Three of these planets share the first reduction in each hip and waist drive of a running robot. With seven such drives per robot, that makes 3,150 a year.

Datum: the drive's axis. The planet's pin stands 27 mm from it and has a ground, hardened race of 10 mm outside. Inside, the planet meshes with a 27-tooth sun of profile shift +0.2; outside, with an 81-tooth ring of profile shift -0.2. All teeth are module 1 with a 20 degree pressure angle. Between the carrier's face and a steel washer there are 6.4 mm along the pin.

The motor gives the sun 16 N m at peak, so each mesh carries 16/0.0135/3 = 395 N and the pin twice that. Load reverses at every stride. Grease has to last the drive's life.

Sun, ring and pin distance leave only 27 teeth with a shift of -0.2. What I choose is the bearing, the face width and the steel.

A cage would waste length in 6.4 mm, so the planet runs on a full set of loose 1.5 mm needles straight on the 10 mm race. That sets the bore at 13.03 mm, with 0.03 mm of play. The bore is the needles' outer track, so it must be hard and ground. I use 16MnCr5, hobbed, case-hardened and then ground.

The face is 6 mm, which leaves 0.4 mm of end play. At 395 N and a form factor of 4.2 the tooth root sees about 280 MPa, against some 700 MPa that this steel lasts at when hardened. As a planet's teeth are bent both ways in every turn, I want that margin. Between bore and tooth root 5.5 mm of metal remain, over twice the tooth's depth, so the rim stays round under load. One end of the bore is chamfered, to let the needles in.

The part in CadQuery (millimetres):

```python
"""Hip planet wheel, drawn about its own axis, which stands 27 mm from the drive's. The carrier lies below z = 0, the steel washer above the chamfered end."""

import math
import cadquery as cq

pin, needle = 10, 1.5
module, shift = 1, -0.2
FLOAT = 0.2
BACKLASH = 0.06
NEEDLE_PLAY = 0.03
planet_bore = pin + 2 * needle + NEEDLE_PLAY


def spoke(r, angle):
    return r * math.cos(math.radians(angle)), r * math.sin(math.radians(angle))


def gear_outline(module, count, shift, thinner=BACKLASH, addendum=1.0, dedendum=1.25):
    """Involute teeth of 20 degrees, one of them on +x."""
    pitch, angle = module * count / 2, math.radians(20)
    base, tip, root = pitch * math.cos(angle), pitch + module * (addendum + shift), pitch - module * (dedendum - shift)
    half = (module * (math.pi / 2 + 2 * shift * math.tan(angle)) - thinner) / (2 * pitch) + math.tan(angle) - angle
    radii = [base + (tip - base) * (k / 2) ** 1.5 for k in range(3)]
    flank = [(r, math.degrees(half - math.tan(math.acos(base / r)) + math.acos(base / r))) for r in radii]
    foot = flank[0][1]

    gear = cq.Workplane("XY").moveTo(*spoke(root, -foot))
    for middle in (360 * k / count for k in range(count)):
        rise = [spoke(r, middle - a) for r, a in flank]
        fall = [spoke(r, middle + a) for r, a in flank]
        gear = (
            gear.lineTo(*rise[0])
            .threePointArc(rise[1], rise[2])
            .threePointArc(spoke(tip, middle), fall[2])
            .threePointArc(fall[1], fall[0])
            .lineTo(*spoke(root, middle + foot))
            .threePointArc(spoke(root, middle + 180 / count), spoke(root, middle + 360 / count - foot))
        )
    return gear.close()


teeth = 27
width = 6

result = (
    gear_outline(module, teeth, shift)
    .extrude(width)
    .faces(">Z")
    .workplane(origin=(0, 0, 0))
    .cskHole(planet_bore, planet_bore + 2 * FLOAT, 90)
)
```
